In a small DC motor with a hollow rotating winding, this part closes the front, holds the front bearing and supports the magnet inside the winding. Stations are millimetres behind the mounting face.

- Instrument: 15 mm centring bore, entered 1.5 mm.
- Bearing: 3 x 7 x 3 mm, at 0.2 to 3.2, loaded with 5.8 N radially; kept by a 13 mm cap with two M1.6 screws on a 10 mm circle, at -45 and 135°.
- Magnet: ring 13.4 x 6 x 23 mm, 19 g, at 5.5 to 28.5; a 1 mm pin at 90°, 5 mm from the axis, clocks it.
- Housing: 20 mm outside, 15 mm seat, front face at 2; four M1.6 pan heads, 2.3 mm across and 1.1 mm high, at 0, 90, 180 and 270° on a 17.5 mm circle, and a pin 1 mm proud at 45° on it.
- Shaft: 3.85 mm, inserted from the rear. The winding has 0.15 mm of air each side and must not touch during insertion.
- Yearly need: 5,000.

The magnet must be coaxial with the housing, so the shield and the magnet's support are one piece. The 14.97 mm pilot, the stem and its bore are turned in one chucking from aluminium bar. Aluminium also keeps the plate from short-circuiting the magnet's end, as steel would.

The stem is 5.96 mm across, which leaves 0.02 mm a side for adhesive. Its bore is reamed to 4 mm. The shaft then has 0.075 mm a side, half of the winding's air, and guides the winding in before it can touch. A funnel at the rear mouth catches the shaft.

At the front the bore opens to 5.5 mm, so only the bearing's outer ring meets the shoulder. An 8 mm step sets the magnet at station 5.5. Four notches 1.3 mm deep sink the screw heads 0.2 mm below the mounting face.

The centring spigot is turned to 14.97 mm, as the pilot is, which gives it 0.03 mm of play in the instrument's bore. At 15 mm, the same as the bore, it would have none and might not enter.

CAD program (FreeCAD, mm):

```python
"""Front shield. In one piece with the hollow stem that carries the magnet. z = 0 at the motor's front face."""

import math

import FreeCAD as App
import Part
from FreeCAD import Vector

BODY_D = 20  # clamping diameter
RIM_END = 2
SPIGOT_D, SPIGOT_L = 15, 1.5  # centres the motor in its host
RECESS_D, RECESS_END = 13.4, 0.2
EDGE, LEAD_IN = 0.15, 0.3  # chamfers: broken edges, and ends that enter a fit
SLIP = 0.03  # play of a pilot, off the shaft
BOND = 0.04  # play of a bonded seat, off the shaft
SCREW_D = 1.6
SCREW_HOLE = 1.7
RIM_SCREWS, RIM_SCREW_R = 4, 8.75
NOTCH_W, NOTCH_DEPTH, NOTCH_R = 2.5, 1.3, 7.3  # the notches run in through the spigot's wall
PIN_D = 1
PIN_L = 4
PIN_PLAY = 0.1
PIN_GRIP = 3
MAGNET_PIN_R, POLE_ANGLE, RIM_PIN_ANGLE = 5, 90, 45
BEARING_D = 7
BEARING_W = 3
FRONT_BEARING_END = RECESS_END + BEARING_W
CAP_SCREW_R = 5
FRONT_CAP_ANGLE = -45
MAGNET_BORE = 6
MAGNET_L = 23
MAGNET_AT = 5.5
MAGNET_END = MAGNET_AT + MAGNET_L
SEAT_D = 15
PILOT_END = 4.7
STEM_BORE, STEM_FUNNEL, STEM_MOUTH, MAGNET_STOP_D = 4, 4.8, 5.5, 8


def half_section(*corners):
    """The face of a turned piece, from corners (diameter, z) or (diameter, z, chamfer)."""
    points = [Vector(c[0] / 2, 0, c[1]) for c in corners]
    outline = []
    for i, (corner, point) in enumerate(zip(corners, points)):
        if len(corner) == 3:
            for neighbour in (points[i - 1], points[(i + 1) % len(points)]):
                outline.append(point + (neighbour - point).normalize() * corner[2])
        else:
            outline.append(point)
    return Part.Face(Part.makePolygon(outline + outline[:1]))


def drill(d, r, angle, bottom=-SPIGOT_L - 1, top=MAGNET_END + 1):
    """The cutter of a hole along z, at a radius and an angle."""
    a = math.radians(angle)
    return Part.makeCylinder(d / 2, top - bottom, Vector(r * math.cos(a), r * math.sin(a), bottom))


spigot, pilot, stem = SPIGOT_D - SLIP, SEAT_D - SLIP, MAGNET_BORE - BOND
body = half_section(
    (BEARING_D, RECESS_END, LEAD_IN), (RECESS_D, RECESS_END), (RECESS_D, -SPIGOT_L, EDGE), (spigot, -SPIGOT_L, EDGE),
    (spigot, 0), (BODY_D, 0, EDGE), (BODY_D, RIM_END, EDGE), (pilot, RIM_END), (pilot, PILOT_END, LEAD_IN),
    (MAGNET_STOP_D, PILOT_END), (MAGNET_STOP_D, MAGNET_AT), (stem, MAGNET_AT), (stem, MAGNET_END, LEAD_IN),
    (STEM_BORE, MAGNET_END, (STEM_FUNNEL - STEM_BORE) / 2), (STEM_BORE, FRONT_BEARING_END, (STEM_MOUTH - STEM_BORE) / 2),
    (BEARING_D, FRONT_BEARING_END)).revolve(Vector(0, 0, 0), Vector(0, 0, 1), 360)

x1, x2, w = NOTCH_R, BODY_D / 2, NOTCH_W / 2
slot = Part.Wire([
    Part.Arc(Vector(x1, w, NOTCH_DEPTH), Vector(x1 - w, 0, NOTCH_DEPTH), Vector(x1, -w, NOTCH_DEPTH)).toShape(),
    Part.LineSegment(Vector(x1, -w, NOTCH_DEPTH), Vector(x2, -w, NOTCH_DEPTH)).toShape(),
    Part.Arc(Vector(x2, -w, NOTCH_DEPTH), Vector(x2 + w, 0, NOTCH_DEPTH), Vector(x2, w, NOTCH_DEPTH)).toShape(),
    Part.LineSegment(Vector(x2, w, NOTCH_DEPTH), Vector(x1, w, NOTCH_DEPTH)).toShape(),
])
notch = Part.Face(slot).extrude(Vector(0, 0, -NOTCH_DEPTH - SPIGOT_L))

rim_angles = [i * 360 / RIM_SCREWS for i in range(RIM_SCREWS)]
for angle in rim_angles:
    body = body.cut(notch.rotated(Vector(0, 0, 0), Vector(0, 0, 1), angle))
for angle in rim_angles:
    body = body.cut(drill(SCREW_HOLE, RIM_SCREW_R, angle))
for angle in (FRONT_CAP_ANGLE, FRONT_CAP_ANGLE + 180):
    body = body.cut(drill(SCREW_D, CAP_SCREW_R, angle))
body = body.cut(drill(PIN_D, MAGNET_PIN_R, POLE_ANGLE))
body = body.cut(drill(PIN_D + PIN_PLAY, RIM_SCREW_R, RIM_PIN_ANGLE, bottom=RIM_END - (PIN_L - PIN_GRIP + PIN_PLAY)))

result = body.removeSplitter()
Part.show(result)
```
